Cables run down the outside of a machine's left column and must be hidden. The cover also carries a control box. 300 a year.

Heights are from the deck, depths from the column's centre line.
- Column: 15 mm thick, 115 mm deep, 508.5 mm high. Four M6 screw heads stand 6 mm out of its outer face: 45.5 mm forward at 362 and 498 mm up, and 50.5 mm back at 357 and 503 mm up.
- The box's mounting plane is 30 mm outside the column's inner face.
- M4 threads lie in the middle of the column's front and rear edges, 43 and 337 mm up. M5 screws of another part pass through to the front edge at 394 and 466 mm.
- The box weighs about 3 kg and hangs on four M4 screws, 45.5 mm forward and 44.5 mm back, 274 and 449 mm up. They are driven from inside the box. Its underside is 203 mm up.
- Cables and tubes up to 6 mm thick lie side by side; several come from below the box.

What is wanted is a duct, a lid and a bracket in one. A channel of 1.2 mm DC01 does all three: laser cut, folded round the column and over its top, then powder coated.

The legs are 30 mm long, so the outer face lies in the box's plane. Behind it, 13.8 mm stays free beside the column, and 7.8 mm over the M6 heads, enough for a row of 6 mm cables. The legs lie on the column's edges and are screwed there front and rear, so the cover comes off without moving the column.

The box's screws can't be met by hand from behind. Four 5.4 mm holes take M4 clinch nuts, pressed in before fitting. The 3 kg act about 53 mm out, which pulls the upper pair with only 30 × 53 / 175 = 9 N.

Cables enter through a 32 x 52 mm opening with round corners, centred 128 mm up, below the box. A grommet lines it.

CAD program (CadQuery, mm):

```python
"""Left column cover."""

import cadquery as cq


def both(size, about=0):
    return about - size, about + size


SHEET = 1.2
CLEAR = {4: 4.5, 5: 5.5}
CLINCH_HOLE = {4: 5.4}
WIDTH = 660
SIDE = WIDTH / 2
FRAME_TOP = 727
PLATE = 12
DECK_SHEET = 1
BASE_TOP = FRAME_TOP + PLATE
DECK_TOP = BASE_TOP + DECK_SHEET
BEAM_Z = 1170
COLUMN_DEEP, COLUMN_IN, COLUMN_FRONT = 115, 300, 310
COLUMN_THICK = 15
COLUMN_X, COLUMN_Y = COLUMN_IN + COLUMN_THICK / 2, COLUMN_FRONT + COLUMN_DEEP / 2
BEAM_HIGH = 160
BEAM_TOP = BEAM_Z + BEAM_HIGH / 2
COLUMN_TOP = BEAM_TOP - 1.5  # the column ends 1.5 mm under the beam's top
COLUMN_SCREWS = (783, 1077)
COVER_TOP = 1255
BEAM_END_SCREWS = 36
COLUMN_SLOT, COLUMN_SLOT_AT = (32, 52), (348, 868)
BOX_HEIGHT, BOX_FRONT = 312, 275
BOX_Z = COVER_TOP - BOX_HEIGHT / 2
BOX_SCREWS = [(y, z) for y in (47, 137) for z in (-85, 90)]


def column_cover():
    """Its origin is on the deck, in the middle of its outer face; the legs point along +x."""
    half, leg, high = COLUMN_DEEP / 2 + SHEET, SIDE - COLUMN_IN, COLUMN_TOP + SHEET - DECK_TOP
    screw_x = SIDE - COLUMN_X
    centered = (False, True, False)

    # Outer face with its two legs
    inside = (
        cq.Workplane("XY", origin=(SHEET, 0, 0))
        .box(leg, 2 * (half - SHEET), high - 2 * SHEET, centered=centered)
        .edges("|Z and <X")
        .fillet(SHEET)
    )
    channel = (
        cq.Workplane("XY")
        .box(leg, 2 * half, high - 2 * SHEET, centered=centered)
        .edges("|Z and <X")
        .fillet(2 * SHEET)
        .cut(inside)
    )

    # Top flange, bent over from the outer face
    top_width = 2 * (half - 2 * SHEET)
    under = (
        cq.Workplane("XY", origin=(SHEET, 0, 0))
        .box(leg, top_width, high - SHEET, centered=centered)
        .edges("<X and >Z")
        .fillet(SHEET)
    )
    top = (
        cq.Workplane("XY")
        .box(leg, top_width, high, centered=centered)
        .edges("<X and >Z")
        .fillet(2 * SHEET)
        .cut(under)
    )

    # Screw holes: the column's through both legs, the beam's through the front one
    front = cq.Workplane("XZ", origin=(0, -half, 0))
    column_holes = (
        front.pushPoints([(screw_x, z - DECK_TOP) for z in COLUMN_SCREWS])
        .circle(CLEAR[4] / 2)
        .extrude(-2 * half)
    )
    beam_holes = (
        front.pushPoints([(screw_x, z) for z in both(BEAM_END_SCREWS, BEAM_Z - DECK_TOP)])
        .circle(CLEAR[5] / 2)
        .extrude(-SHEET)
    )
    return channel.union(top).cut(column_holes).cut(beam_holes)


box_holes = (
    cq.Workplane("YZ", origin=(0, BOX_FRONT - COLUMN_Y, BOX_Z - DECK_TOP))
    .pushPoints(BOX_SCREWS)
    .circle(CLINCH_HOLE[4] / 2)
    .extrude(SHEET)
)
slot = (
    cq.Workplane("YZ", origin=(0, COLUMN_SLOT_AT[0] - COLUMN_Y, COLUMN_SLOT_AT[1] - DECK_TOP))
    .rect(*COLUMN_SLOT)
    .extrude(SHEET)
    .edges("|X")
    .fillet(8)
)

result = column_cover().cut(box_holes).cut(slot)
```
